Four guide rollers keep a pallet shuttle between its aisle rails, and each hangs from a 12 mm thick steel pad on one of these studs. Below the pad come a 1.2 mm support ring and a bearing, 12 x 32 x 10 mm, whose inner ring is 20 mm across. The roller reaches 17 mm below the pad, with an opening of 27 mm under the bearing, and nothing may hang lower. The rails touch the roller's side from 6 to 12 mm below the pad. Above the pad there is room for an M12 x 1.5 nut, 10.8 mm high. Side force can reach 1.9 kN, a tenth of the loaded vehicle's weight. 800 a year, for dusty indoor use.

The stud has to clamp the bearing's inner ring to the pad and take the side force in bending. The rail can press as low as 12 mm below the pad: 1.9 kN x 12 mm = 23 N m, or 134 MPa on 12 mm. I turn it from quenched and tempered 42CrMo4, which also stands a firmly tightened fine thread.

The shank is 11.98 mm, so it slips through ring and bearing. The last 17 mm are threaded, run-out included, so the thread begins 4 mm inside the pad; the 8 mm of plain shank below it locate the roller. With only the 13 mm above the pad threaded, the nut would jam on the thread's run-out, which can be 3.8 mm long, before it clamps the pad. The model shows the thread as plain shank.

A standard bolt head would be too tall. This one is 3.5 mm high and ends 2.3 mm above the roller's underside. It is turned from 19 mm bar, so it bears on the inner ring and touches nothing that turns. Flats 16 mm apart take a thin-walled socket through the roller's opening.

The part in CadQuery (millimetres):

```python
"""Aisle roller stud. It clamps a guide roller's bearing under its pad, whose underside is z = 0; z points down, towards the head."""

import math

import cadquery as cq

SLIP = 0.02
SMALL_W = 10
SMALL_SHIM = 1.2
PAD_T = 12
STUD_D = 12
STUD_HEAD = 3.5

AISLE_STUD = (PAD_T + 13, SMALL_SHIM + SMALL_W, 16)  # the last 17 are threaded M12 x 1.5, run-out included, from 4 inside the pad; drawn plain


def roller_stud(behind, before, flats):
    shank = (
        cq.Workplane("XY")
        .workplane(offset=-behind)
        .circle((STUD_D - SLIP) / 2)
        .extrude(behind + before)
        .faces("<Z")
        .chamfer(1)
    )
    head = (
        cq.Workplane("XY")
        .workplane(offset=before)
        .polygon(6, flats / math.cos(math.pi / 6))
        .extrude(STUD_HEAD)
    )
    return shank.union(head)


result = roller_stud(*AISLE_STUD)
```
